- Covers the air pump and two air valves on the back of a benchtop laboratory dispenser. They give off 7 W.
- Datum: middle of the instrument's rear bottom edge; x across, y forward, z up, in mm.
- What it covers reaches from x −111 to 48, back to y −38, and from z 4 to 59.
- Rear wall: face at y 0, flat up to z 63; from there it rounds forward at a radius of 4 mm to its top at z 67. Two brackets on it have upward M3 threads at x ±110.5, y −14; their tops lie at z 64.5.
- Floor: underside at z 0, with M3 nuts at (−75, 13) and (44, 13) that stand 1.5 mm proud of it.
- Two separate flat plates, 1.5 mm thick, close the ends.
- When the instrument's cover is opened, its window swings down round this part: stay within x ±125 and in front of y −55.
- Splashes from above are normal. It is removed only for service.
- 300 a year.

The hood has to keep splashes off the pump and valves, let 7 W out, and stay inside the window of the opened cover. It carries no load, so 1.5 mm DC01 steel is enough, laser-cut, bent and powder-coated.

One sheet forms the top, the back and a lap under the floor. It is 242 mm wide, 8 mm inside the window's limits in total, and 43 mm deep. The back's inner face is at y −41.5, 3.5 mm behind the valves.

The lap runs 20 mm forward, with its upper face 1.5 mm below the floor, so it seats on the proud nuts. Its holes are 4 mm and those in the top 4.5 mm. With M3 screws that leaves 0.5 and 0.75 mm of shift each way for bending errors. The top screws need 9 mm washers, because at full shift a 5.5 mm head leaves 0.25 mm of its hole open.

The top has no vents, because liquid lands there. The back has 39 columns of 8 holes, 3.5 mm in the middle and falling to 2 mm at the ends, about 2,000 mm² of opening.

A bead of neutral-cure silicone seals the joint between the top and the rear wall. The top ends at y 0, where the wall already rounds away, so without the bead a slot of 0.3 mm stays open along the hood's width, and up to 1 mm with the screws' shift. The bead is laid over the full 242 mm when the hood is fitted. For service it is cut with a knife, and a new one is laid afterwards.

The part in CadQuery (millimetres):

```python
"""Hood."""

import cadquery as cq

CLEAR = {2: 2.4, 3: 3.4, 4: 4.5, 5: 5.5}
ROOMY = 4
THIN = 1.5
HOOD_HALF, HOOD_D, HOOD_H, HOOD_R, HOOD_SAG = 121, 43, 66, 15, 1.5
HOOD_SCREW_X, HOOD_SCREW_Y, HOOD_LAP, HOOD_LAP_SCREWS = 110.5, -14, 20, [(-75, 13), (44, 13)]
HOOD_COLUMNS = [(0, 3.5), (5, 3.5), (10, 3.5), (15, 3.5), (20, 3.5), (25.5, 3), (31, 3), (37, 3), (43, 3), (49, 3),
                (55, 3), (61, 3), (67.5, 2.5), (74, 2.5), (80.5, 2.5), (87, 2.5), (93.5, 2), (100.5, 2), (107.5, 2), (114.5, 2)]
HOOD_ROWS = [4.5 + 5 * j for j in range(8)]

bottom = -HOOD_SAG - THIN
top_bend = (-HOOD_D + THIN + HOOD_R, HOOD_H - THIN - HOOD_R)
low_bend = (-HOOD_D + 2 * THIN, bottom + 2 * THIN)

# The folded sheet, bent at an inside radius of HOOD_R at the top and THIN at the bottom.
# The top's front edge, at y 0, is sealed to the rear wall with silicone at fitting.
part = (
    cq.Workplane("YZ")
    .moveTo(0, HOOD_H)
    .lineTo(top_bend[0], HOOD_H)
    .tangentArcPoint((-HOOD_D, top_bend[1]), relative=False)
    .lineTo(-HOOD_D, low_bend[1])
    .tangentArcPoint((low_bend[0], bottom), relative=False)
    .lineTo(HOOD_LAP, bottom)
    .lineTo(HOOD_LAP, -HOOD_SAG)
    .lineTo(low_bend[0], -HOOD_SAG)
    .tangentArcPoint((-HOOD_D + THIN, low_bend[1]), relative=False)
    .lineTo(-HOOD_D + THIN, top_bend[1])
    .tangentArcPoint((top_bend[0], HOOD_H - THIN), relative=False)
    .lineTo(0, HOOD_H - THIN)
    .close()
    .extrude(HOOD_HALF, both=True)
)

# Vent holes through the back
for size in sorted({d for _, d in HOOD_COLUMNS}):
    columns = sorted({side * x for x, d in HOOD_COLUMNS if d == size for side in (-1, 1)})
    part = part.cut(
        cq.Workplane("XZ", origin=(0, -HOOD_D, 0))
        .pushPoints([(x, z) for x in columns for z in HOOD_ROWS])
        .circle(size / 2)
        .extrude(-THIN)
    )

# Screw holes in the top and in the lap
part = part.cut(
    cq.Workplane("XY", origin=(0, 0, HOOD_H))
    .pushPoints([(side * HOOD_SCREW_X, HOOD_SCREW_Y) for side in (-1, 1)])
    .circle(CLEAR[4] / 2)
    .extrude(-THIN)
)
part = part.cut(
    cq.Workplane("XY")
    .pushPoints(HOOD_LAP_SCREWS)
    .circle(ROOMY / 2)
    .extrude(-(HOOD_SAG + THIN))
)

result = part
```
